This contact grips one blade of a 10 A car fuse and connects it to a circuit board. The fuse slides in along the board. Let x = 0 be the tip of the seated blade, with x towards the fuse's body, and z = 0 the board's top face. The blade is 5.2 mm wide and 0.65 mm thick, lies parallel to the board with its middle at z = 2.5, and enters the body at x = 6.5. The board is 1.6 mm thick and has two 1.7 mm holes at x = -9.15 and -6.25. A similar contact for a second fuse occupies the space behind x = -11.3 and above z = 6.85. The owner changes fuses by hand, pulling with 10 to 40 N for the two blades together. Ambient reaches 85 °C with vibration, and 100,000 are needed a year, two in each unit.

Gripping the blade needs a spring that also conducts and solders: tinned phosphor bronze, 0.8 mm thick. I blank it flat as a fork standing on edge, so there is no bend to hold to size.

Each prong is free over about 9.1 mm and averages 1.3 mm deep. The crests leave 0.25 mm for a 0.65 mm blade, so each prong moves 0.2 mm: 3 x 110,000 x 0.146 x 0.2 / 9.1³ is about 13 N, or nearer 12 N as the stem gives a little. The root sees some 400 MPa, which calls for a hard temper.

Crests facing each other would need a slot of 0.25 mm, too narrow to punch in this strip. They are set 1.8 mm apart along the blade, and the slot is then nowhere under 0.8 mm. The mouth opens to 2.7 mm to catch the blade, and the longer tip ends 0.8 mm short of the fuse's body.

The stem seats on the board between two 1.5 mm legs, whose corners fill the round holes and hold the fork upright for soldering.

The model, in FreeCAD:

```python
"""Low fuse clip, drawn lying flat.

X runs towards the fuse's body from the middle of the stem, which is x = -7.7 in the brief. Y is the height above the board, the brief's z, and Z runs through the strip's thickness.
CLIP_XS, FORK_ROOTS, CRESTS and PRONG_TIPS are counted along the fuse from a point that puts the tip of the seated blade at 46.7.
"""

import math

import FreeCAD as App
import Part
from FreeCAD import Vector

FUSE_YS = (-10.3, -3.8)
BOARD_Y = -12.8
STRIP_T = 0.8
LEG_W = 2.4
LEG_L = 2.3
CLIP_XS = (39, 33.2)
STEM_W = 4.4
CLIP_LEG_W = 1.5
FORK_ROOTS, CRESTS, PRONG_TIPS = (39.2, 40.2), (50.2, 48.4), (52.4, 51.3)  # crests and tips of the lower and the upper prong
PRONG_H, PRONG_WAIST, PRONG_TIP, THROAT, MOUTH, CREST_L, GRIP_GAP = 2.15, 1.85, 1.95, 1.4, 2.7, 0.4, 0.25


def outline(corners):
    """A face from corners (x, y) or (x, y, radius)."""
    points = [Vector(c[0], c[1], 0) for c in corners]
    bends = []  # the points where the outline enters and leaves each corner, with the middle of the arc between
    for i, corner in enumerate(corners):
        point = points[i]
        if len(corner) == 2:
            bends.append([point])
            continue
        radius = corner[2]
        to_last = (points[i - 1] - point).normalize()
        to_next = (points[(i + 1) % len(points)] - point).normalize()
        half = to_last.getAngle(to_next) / 2
        setback = radius / math.tan(half)
        inward = (to_last + to_next).normalize()
        bends.append([point + to_last * setback,
                      point + inward * (radius / math.sin(half) - radius),
                      point + to_next * setback])

    edges = []
    for i, bend in enumerate(bends):
        edges.append(Part.LineSegment(bends[i - 1][-1], bend[0]).toShape())
        if len(bend) == 3:
            edges.append(Part.Arc(*bend).toShape())
    return Part.Face(Part.Wire(edges))


def leg(x, y, width=LEG_W):
    """Corners of a solder leg that hangs from a shoulder at y."""
    return [(x - width / 2, y), (x - width / 2, y - LEG_L, 0.4), (x + width / 2, y - LEG_L, 0.4), (x + width / 2, y)]


def clip_corners(level):
    """A fork on a stem with two legs. The blade spreads it by 0.4, against 11 to 12 N; the crests are staggered, so the slot is nowhere narrower than the strip is thick."""
    stem, root, mid = CLIP_XS[level], FORK_ROOTS[level], FUSE_YS[level] - BOARD_Y
    back, front = stem - STEM_W / 2, stem + STEM_W / 2
    lower, upper = ([(crest - 2, PRONG_WAIST), (tip, PRONG_TIP, 0.25), (tip, MOUTH / 2, 0.25), (crest + CREST_L / 2, GRIP_GAP / 2, 0.5),
                     (crest - CREST_L / 2, GRIP_GAP / 2, 0.5), (crest - 1, THROAT / 2), (root, THROAT / 2, 0.6)] for crest, tip in zip(CRESTS, PRONG_TIPS))
    fork = [(x, mid - z, *r) for x, z, *r in lower] + [(x, mid + z, *r) for x, z, *r in upper[::-1]]
    legs = (leg(back + CLIP_LEG_W / 2, 0, CLIP_LEG_W) + leg(front - CLIP_LEG_W / 2, 0, CLIP_LEG_W))[1:-1]
    under = [(front, mid - PRONG_H, 1), (root, mid - PRONG_H)] if root > front else [(front, mid - PRONG_H, 0.3)]
    return [(x - stem, *rest) for x, *rest in [*legs, *under, *fork, (root, mid + PRONG_H), (back, mid + PRONG_H, 1)]]


level = 0

result = outline(clip_corners(level)).extrude(Vector(0, 0, STRIP_T))
Part.show(result)
```
